This shell joins an aircraft's body to its removable outer wing, and a lift-rotor boom hangs under it. Datum: x from the centreline, station s behind the nose, z from the chord plane.

- Glued to the body at x 122 (chord about 245 mm, 30 mm thick) and to a joint plate at x 231 (chord 176, 21 thick).
- Body spars along x: 14 mm at s 254, z 2.5, ending at x 210; 8 mm at s 304, z 1, running through.
- Outer wing's 8 mm spar slides in at x 232.5, s 250, z 2.2, swept 28.5°, and runs on into the body at x 122, s 190. It brings 3.8 N m of bending.
- Boom mount at x 180: posts 10 mm wide rise round both body spars, 18.3 and 12.3 mm long.
- Motor leads enter from below at x 180, s 281, and leave through the body's channel at s 271 to 291, z −2 to 9.
- A servo lead passes at s 318, z 1.
- A wing clip, 19 mm wide, lies flush in the top at s 284, reaching 23.5 mm inboard of x 232.5.
- 100 a year.

Three tubes, a boom mount and a cable channel meet in one thin shell, with a different shape on each side. At 100 a year that suits filament printing, in PLA for low weight.

The piece stands on its inboard rib, so the two body-spar sleeves print upright. The skin is 0.9 mm. Each spar runs in a six-sided sleeve tied to both skins, bored 0.3 mm over its tube. The sliding spar has 124 mm of sleeve, so 3.8 N m becomes a pair of forces of about 30 N.

The root rib is 1 mm thick, and 3 mm between stations 160 and 335, where the spars and wires pass. The sliding spar's sleeve and web seal off the cell ahead of them, so a 2 mm hole through the lower skin at x 140, s 170 airs it. A vent through the rib would end against the body's closed side wall, 0.9 mm thick. The cells behind join round the outboard ends of the body-spar sleeves, at x 174, and air through the servo lead's hole.

The leads rise on a 45° ramp and turn inboard under the upper skin; the slope also prints without support. The openings for the boom mount's posts end in gables for the same reason. The outboard end stays open, since the joint plate closes it.

The part in FreeCAD (millimetres):

```python
"""Right inner wing."""

import math
import FreeCAD as App
import Part
from FreeCAD import Vector

LINES = [
    (0, -4, 607, 42, 7.5),
    (15, 0.5, 597, 41.5, 7.4),
    (30, 12, 562, 39.8, 7),
    (40, 27, 529, 36.8, 6.4),
    (50, 47, 494, 31.8, 5.5),
    (60, 69, 464, 27.4, 4.8),
    (70, 88, 441, 24, 4.3),
    (85, 107.5, 415, 20, 3.8),
    (100, 121.5, 398, 17.3, 3.5),
    (130, 143, 378, 14.2, 3.2),
    (160, 161, 369, 12.4, 3),
    (180, 173, 367, 11.6, 2.9),
    (200, 184.5, 368.5, 11.1, 2.8),
    (232.5, 203.5, 379.5, 10.5, 2.7),
]
TIP = (612, 426, 530.5, 6.2, 1.6)  # the outer wing runs straight from the last row to this one
REFLEX = 0.85  # the camber line crosses the chord here
TRAILING = 0.9  # thickness of the trailing edge, two beads
SKIN = 0.9
FLOOR = 1  # bulkhead on the bed face of a segment, four layers
FIT = 0.3  # bores over their tubes, slots over their rails
GLUE = 0.1
GABLE = 0.7  # rise over run of a roof that prints without support
FAR = 800  # reaches past the whole aircraft
BODY_SIDE = 122
JOINT, ROOT_PLATE = LINES[-1][0], 1.5
ROOT_PAD, ROOT_PAD_S = 3, (160, 335)  # the inner wing's rib is thicker round the three spars and the wire holes
SKIN_VENT_D, SKIN_VENT = 2, (140, 170)  # x and station of the hole in the lower skin that airs the cell ahead of the wing spar
TUBE_14 = (14, 12)
TUBE_8 = (8, 6)
FRONT_SPAR_S, FRONT_SPAR_Z, FRONT_SPAR_L = 254, 2.5, 420
REAR_SPAR_S = 304
REAR_SPAR_Z = 1
SPAR_S, SPAR_Z, SPAR_SWEEP, SPAR_IN, SPAR_OUT = 250, 2.2, 28.5, 218, 446  # wing spar: station at the joint, lengths inboard and outboard of it
PLUG_S = 322
PLUG_Z = 1
BOOM_X = 180
BOOM_Z = -20
POST_W, POST_WALL = 10, 2
WIRE_SLOT_S = 281
WIRE_SLOT_L = 26
WIRE_SLOT_W = 6
DUCT_W, DUCT_Z, DUCT_KNEE = 20, (-2, 9), 15  # channel for the lift motors' leads, from that slot to the rear bay
CLIP_S, CLIP_W, CLIP_T, CLIP_IN, CLIP_OUT = 284, 19, 2.5, 23.5, 9.5
CLIP_GAP = 0.4
CLIP_END_GAP = 1.5
ALL = (-FAR, FAR)
SIDES = (1, -1)


def faired(rows, at):
    """The row at a place between the given rows, on a fair curve through them."""
    keys = [row[0] for row in rows]
    k = min(max(sum(key <= at for key in keys) - 1, 0), len(rows) - 2)

    def slope(i, c):
        a, b = max(i - 1, 0), min(i + 1, len(rows) - 1)
        if i in (a, b):
            return (rows[b][c] - rows[a][c]) / (keys[b] - keys[a])
        before, after = keys[i] - keys[a], keys[b] - keys[i]
        return ((rows[i][c] - rows[a][c]) / before * after + (rows[b][c] - rows[i][c]) / after * before) / (before + after)

    h = keys[k + 1] - keys[k]
    t = (at - keys[k]) / h
    return [(1 + 2 * t) * (1 - t) ** 2 * rows[k][c] + t * t * (3 - 2 * t) * rows[k + 1][c] + h * t * (1 - t) * ((1 - t) * slope(k, c) - t * slope(k + 1, c)) for c in range(1, len(rows[0]))]


def outer_row(x):
    return [a + (b - a) * (x - JOINT) / (TIP[0] - JOINT) for a, b in zip(LINES[-1], TIP)]


def row(x):
    """Leading edge, trailing edge, half thickness and camber at x."""
    if abs(x) >= JOINT:
        return outer_row(abs(x))[1:]
    return faired([(-LINES[1][0], *LINES[1][1:]), *LINES, outer_row(JOINT + 5)], abs(x))


def thickness_form(u):
    """Half thickness along the chord, 1 at its greatest."""
    return math.sqrt(u) * (1 - u) * math.sqrt(27) / 2


def surface(x, s, side=1):
    """Height of the upper (1) or lower (-1) surface."""
    lead, trail, half, camber = row(x)
    u = min(max((s - lead) / (trail - lead), 0), 1)
    return camber * u * (1 - u) * (REFLEX - u) / 0.115 + side * (half * thickness_form(u) + TRAILING / 2 * u)


def under(x, s, side, depth):
    """Height of the face that lies depth inside the surface, measured square to it."""
    way = Vector(surface(x - 0.1, s, side) - surface(x + 0.1, s, side), surface(x, s - 0.1, side) - surface(x, s + 0.1, side), 0) * side
    if way.Length > 1e-9:
        way.normalize()
    leans = [math.radians(a) for a in range(0, 91, 6)]
    return side * min(side * surface(x + way.x * depth * math.sin(a), s + way.y * depth * math.sin(a), side) - depth * math.cos(a) for a in leans)


def spread(count):
    """Fractions of the chord, close together at the nose."""
    return [(k / count) ** 2 for k in range(count + 1)]


def spline(points):
    curve = Part.BSplineCurve()
    curve.interpolate(Points=points, Parameters=[float(k) for k in range(len(points))])
    return curve.toShape()


def line(a, b):
    return Part.LineSegment(a, b).toShape()


def closed_section(points):
    """One curve from the trailing edge round the nose and back, closed by the blunt edge."""
    return Part.Wire([spline(points), line(points[-1], points[0])])


def aerofoil(x):
    """The outer section at x."""
    lead, trail = row(x)[:2]
    stations = [lead + (trail - lead) * u for u in spread(16)]
    points = [point(x, s, surface(x, s, 1)) for s in stations[::-1]] + [point(x, s, surface(x, s, -1)) for s in stations[1:]]
    return closed_section(points)


def hollow(x, depth):
    """The section of the room that lies depth under the surface; it ends where it is two beads wide."""
    lead, trail = row(x)[:2]
    ends = []
    for shut in (lead, trail):
        free = lead + (trail - lead) / 3
        for _ in range(16):
            s = (free + shut) / 2
            free, shut = (s, shut) if under(x, s, 1, depth) - under(x, s, -1, depth) > TRAILING else (free, s)
        ends.append(free)
    stations = [ends[0] + (ends[1] - ends[0]) * u for u in spread(16)]
    top, bottom = ([point(x, s, under(x, s, side, depth)) for s in stations] for side in SIDES)
    return Part.Wire([spline(top), line(top[-1], bottom[-1]), spline(bottom[::-1]), line(bottom[0], top[0])])


def lofted(x0, x1, count, depth):
    places = [x0 + (x1 - x0) * k / count for k in range(count + 1)]
    return Part.makeLoft([hollow(x, depth) if depth else aerofoil(x) for x in places], True, False, False, 8)


def blend(depth=0):
    """The right inner wing."""
    return lofted(BODY_SIDE - 4, JOINT + 2, 10, depth)


def point(x, s, z=0):
    return Vector(x, -s, z)


def aft(s0, s1):
    """The range of y between two stations."""
    return -s1, -s0


def about(middle, size):
    return middle - size / 2, middle + size / 2


def fall(x, s):
    """Degrees by which the upper surface falls toward the tail."""
    return math.degrees(math.atan((surface(x, s - 1) - surface(x, s + 1)) / 2))


def clip_frame():
    return App.Placement(point(JOINT, CLIP_S, surface(JOINT, CLIP_S)), App.Rotation(Vector(1, 0, 0), fall(JOINT, CLIP_S)))


def slide_frame(s, z):
    """A frame on the wing joint with X along the wing spar, outboard."""
    return App.Placement(point(JOINT, s, z), App.Rotation(Vector(0, 0, 1), -SPAR_SWEEP))


CLIP = clip_frame()
SPAR = slide_frame(SPAR_S, SPAR_Z)
DUCT_S = about(WIRE_SLOT_S, DUCT_W)


def block(x, y, z):
    """A box between the given ranges."""
    return Part.makeBox(x[1] - x[0], y[1] - y[0], z[1] - z[0], Vector(x[0], y[0], z[0]))


def boss(a, b, d):
    """A cylinder from a to b."""
    way = b - a
    return Part.makeCylinder(d / 2, way.Length, a, way)


def prism(corners, way):
    """Extrudes a polygon."""
    return Part.Face(Part.makePolygon([*corners, corners[0]])).extrude(way)


def sleeve(frame, d, x0, x1, thin=False):
    """A spar's six-sided sleeve, and the web that ties it to both skins; in a thin wing its flats join the skins."""
    flat = (d + FIT) / 2 + SKIN
    radius = flat / math.cos(math.pi / 6)
    if thin:
        web = radius / 2
        half = [(radius, 0), (web, flat), (web, 30), (-web, 30), (-web, flat)]
    else:
        web = SKIN / 2
        top = radius - web * math.tan(math.pi / 6)
        half = [(flat, radius / 2), (web, top), (web, 30), (-web, 30), (-web, top), (-flat, radius / 2)]
    section = half + [(-y, -z) for y, z in half]
    return prism([Vector(x0, y, z) for y, z in section], Vector(x1 - x0, 0, 0)).transformed(frame.toMatrix())


def spar_bore():
    return boss(SPAR.multVec(Vector(-SPAR_IN - 5, 0, 0)), SPAR.multVec(Vector(SPAR_OUT + 1, 0, 0)), TUBE_8[0] + FIT)


def cross_bore(s, z, d):
    return boss(point(-JOINT, s, z), point(JOINT, s, z), d)


def duct_bend():
    """The channel for the lift motors' leads as (x, z), outside and inside: a 45 deg ramp over the boom's slot turns the leads inboard, under the upper skin."""
    (low, high), knee, ramp, past = DUCT_Z, BOOM_X - DUCT_KNEE, BOOM_X + WIRE_SLOT_W, DUCT_W
    back, floor = ramp + SKIN * math.sqrt(2), low - SKIN
    outside = [(BODY_SIDE, floor), (knee - SKIN / 2, floor), (knee + 2, floor - 2.5), (knee + 2, -past), (back + past, -past), (back - high + 1, high - 1), (back - high + 1, past), (BODY_SIDE, past)]
    inside = [(BODY_SIDE, low), (knee, low), (knee + past + low, -past), (ramp + past, -past), (ramp - past, past), (BODY_SIDE + past, past), (BODY_SIDE + ROOT_PAD, high), (BODY_SIDE, high)]
    return outside, inside


def duct_prism(outline, width):
    s0, s1 = about(WIRE_SLOT_S, width)
    return prism([point(x, s0, z) for x, z in outline], Vector(0, s0 - s1, 0))


def servo_way(x0, x1):
    """Hole for the servo lead in the walls between x0 and x1."""
    length, width = 10, 6
    y, r = -PLUG_S + 4, width / 2
    y0, y1 = about(y, length - width)
    a, b = Vector(x0, y0, PLUG_Z - r), Vector(x0, y1, PLUG_Z - r)
    c, d = Vector(x0, y1, PLUG_Z + r), Vector(x0, y0, PLUG_Z + r)
    hole = Part.Wire([
        line(a, b),
        Part.Arc(b, Vector(x0, y1 + r, PLUG_Z), c).toShape(),
        line(c, d),
        Part.Arc(d, Vector(x0, y0 - r, PLUG_Z), a).toShape(),
    ])
    return Part.Face(hole).extrude(Vector(x1 - x0, 0, 0))


def clip_outline(gap, end_gap):
    """The clip from above; its tip narrows at the spar's sweep, so that the wing slides off past it."""
    half, tip = CLIP_W / 2 + gap, CLIP_OUT + end_gap
    edge = [(-CLIP_IN - end_gap, half), (0, half), (tip, half - tip * math.tan(math.radians(SPAR_SWEEP)))]
    return edge + [(x, -y) for x, y in edge[::-1]]


def clip_pocket(depth):
    corners = [Vector(x, y, -depth) for x, y in clip_outline(CLIP_GAP, CLIP_END_GAP)]
    return prism(corners, Vector(0, 0, depth + 3)).transformed(CLIP.toMatrix())


def make_right_inner_wing():
    post, (outside, inside) = about(BOOM_X, POST_W + 2 * FIT), duct_bend()
    duct = duct_prism(outside, DUCT_W + 2 * SKIN).cut(duct_prism(inside, DUCT_W))

    room = blend(SKIN).common(block((BODY_SIDE + FLOOR, FAR), ALL, ALL))
    for tool in (
        block((BODY_SIDE, BODY_SIDE + ROOT_PAD), aft(*ROOT_PAD_S), ALL),
        sleeve(SPAR, TUBE_8[0], -SPAR_IN, 20),
        sleeve(App.Placement(point(0, FRONT_SPAR_S, FRONT_SPAR_Z), App.Rotation()), TUBE_14[0], BODY_SIDE, post[0] - 1),
        sleeve(App.Placement(point(0, REAR_SPAR_S, REAR_SPAR_Z), App.Rotation()), TUBE_8[0], BODY_SIDE, post[0] - 1, thin=True),
        duct,
    ):
        room = room.cut(tool)

    panel = blend().common(block((BODY_SIDE, JOINT - ROOT_PLATE), ALL, ALL))
    tools = [
        room,
        spar_bore(),
        boss(point(0, FRONT_SPAR_S, FRONT_SPAR_Z), point(FRONT_SPAR_L / 2 + 1, FRONT_SPAR_S, FRONT_SPAR_Z), TUBE_14[0] + FIT),
        cross_bore(REAR_SPAR_S, REAR_SPAR_Z, TUBE_8[0] + FIT),
        block((BODY_SIDE, BODY_SIDE + ROOT_PAD), aft(*DUCT_S), DUCT_Z),
        servo_way(BODY_SIDE, BODY_SIDE + ROOT_PAD + GLUE),
    ]
    for s, length, top in ((FRONT_SPAR_S, TUBE_14[0], 0), (REAR_SPAR_S, TUBE_8[0], 0), (WIRE_SLOT_S, WIRE_SLOT_L / 2, DUCT_Z[0] - 4)):
        s0, s1 = about(s, length + 2 * POST_WALL + 3 * FIT)
        corners = [(post[0], s0), (post[1], s0), (post[1] + GABLE * (s - s0), s), (post[1], s1), (post[0], s1)]
        tools.append(prism([point(*corner, top) for corner in corners], Vector(0, 0, BOOM_Z)))
    tools.append(boss(point(*SKIN_VENT, -FAR), point(*SKIN_VENT), SKIN_VENT_D))
    tools.append(clip_pocket(CLIP_T))
    for tool in tools:
        panel = panel.cut(tool)
    return panel.removeSplitter()


result = make_right_inner_wing()
Part.show(result)
```
